Front wall of a square tray that holds a washable prefilter over a fan's intake; the rear wall is made to the same drawing. Datum: the tray's centre on the box's top, x along the wall.
- The wall stands on the box at z 0 and so sets the tray's height.
- Grille deck: lip with its outer face at y −250, z 30 to 50, x ±230.
- End walls: outer faces x ±251. Their ears, 20 long, lie with outer faces at y −250. Their ledges carry the filter at z 80 and are mitred at the corners.
- Prefilter 495 x 495 x 21, lying on z 80, with 1 to 6 mm of play in all. It is lifted out by hand, without tools.
- M4 screws pass through from outside at x ±241, z 39.
- Filter weight and suction: 20 N over four walls.
- Stay within y −260. Damp air.
- 6,000 a year.

Carrying the filter and keeping it in place can both be done by the wall's top edge. The wall is 1 mm galvanised DX51D, laser cut and folded once, 502 mm long, so that it covers the ends of its neighbours.

The top folds inward to a rim 10 mm wide. The filter bears on 6.5 mm of it when centred, and on 4 mm when pushed to the far side. Over the last 80 mm at each end the rim widens to 18 mm and is mitred to meet the end walls.

In the middle the rim is left out, and a tab 100 mm wide runs straight up to 94 mm. Its inner face at y −250 gives the filter 5 mm of play between opposite walls. The tab is 14 mm high against a 21 mm filter, so fingers can grip the upper 7 mm. Its corners have a 10 mm radius for the same hands.

Below the rim the wall is flat, which lets it be spot welded to the deck's lip and the ears. Two 4.8 mm holes pass the M4 screws.

The model, in FreeCAD:

```python
"""Tray side."""

import math

import FreeCAD as App
import Part
from FreeCAD import Vector

T = 1
RELIEF, SEAM = 2.5, 0.3
CLEAR = {2.2: 2.8, 3: 3.6, 4: 4.8, 5: 5.8, 6: 7, 10: 10.5}
TRAY, TRAY_H = 502, 80  # a prefilter 495 x 495 x 21 lies on the rim, between the tabs
RIM, LEDGE, LEDGE_L = 10, 18, 80
TAB_L = 100
TAB_H = 14
SIDE_TAB_R = 10
TRAY_SCREW_X = 241
TRAY_SCREW_Z = 39
TRAY_HOLES = [(x, TRAY_SCREW_Z) for x in (-TRAY_SCREW_X, TRAY_SCREW_X)]


def folded(depth, height, width, t=T):
    """A bent strip of sheet, upright on y = 0 with its top folded towards +y."""
    def at(y, z):
        return Vector(-width / 2, y, z)

    bend = 2 * t  # outside radius, the inside one is t
    cy, cz = bend, height - bend
    s = math.sqrt(0.5)
    section = Part.Wire([
        Part.Arc(at(cy, height), at(cy - bend * s, cz + bend * s), at(0, cz)).toShape(),
        Part.LineSegment(at(0, cz), at(0, 0)).toShape(),
        Part.LineSegment(at(0, 0), at(t, 0)).toShape(),
        Part.LineSegment(at(t, 0), at(t, cz)).toShape(),
        Part.Arc(at(t, cz), at(cy - t * s, cz + t * s), at(cy, height - t)).toShape(),
        Part.LineSegment(at(cy, height - t), at(depth, height - t)).toShape(),
        Part.LineSegment(at(depth, height - t), at(depth, height)).toShape(),
        Part.LineSegment(at(depth, height), at(cy, height)).toShape(),
    ])
    return Part.Face(section).extrude(Vector(width, 0, 0))


def pierce(shape, places, d):
    """Round holes through the sheet on y = 0, square to it."""
    holes = [Part.makeCylinder(d / 2, 3 * T, Vector(x, -T, z), Vector(0, 1, 0)) for x, z in places]
    return shape.cut(holes)


def tray_wall(tab_r):
    """Outer face on y = 0. The rim carries the prefilter, the tab keeps it in place."""
    length, below = TRAY - 2 * (T + RELIEF), TRAY_H - RELIEF
    wall = folded(LEDGE, TRAY_H, length)

    ledge_l = TRAY - 2 * LEDGE_L
    relief_l = TAB_L + 2 * T
    cuts = [
        Part.makeBox(ledge_l, LEDGE, RELIEF, Vector(-ledge_l / 2, RIM, below)),
        Part.makeBox(relief_l, 2 * LEDGE, RELIEF, Vector(-relief_l / 2, -LEDGE, below)),
    ]
    y = T + RELIEF - SEAM + LEDGE
    for x in (-length / 2, length / 2):  # mitres
        mitre = Part.makePolygon([
            Vector(x + LEDGE, y, below),
            Vector(x, y + LEDGE, below),
            Vector(x - LEDGE, y, below),
            Vector(x, y - LEDGE, below),
            Vector(x + LEDGE, y, below),
        ])
        cuts.append(Part.Face(mitre).extrude(Vector(0, 0, RELIEF)))
    wall = wall.cut(cuts)

    top = TRAY_H + TAB_H
    tab = Part.makeBox(TAB_L, T, top, Vector(-TAB_L / 2, 0, 0))
    corners = [e for e in tab.Edges
               if e.CenterOfMass.z > top - 0.01 and abs(e.CenterOfMass.x) > TAB_L / 2 - 0.01]
    tab = tab.makeFillet(tab_r, corners)
    return wall.fuse(tab).removeSplitter()


side = tray_wall(SIDE_TAB_R)
side = side.fuse(Part.makeBox(TRAY, T, TRAY_H - RELIEF, Vector(-TRAY / 2, 0, 0))).removeSplitter()
side = pierce(side, TRAY_HOLES, CLEAR[4])

result = side
Part.show(result)
```
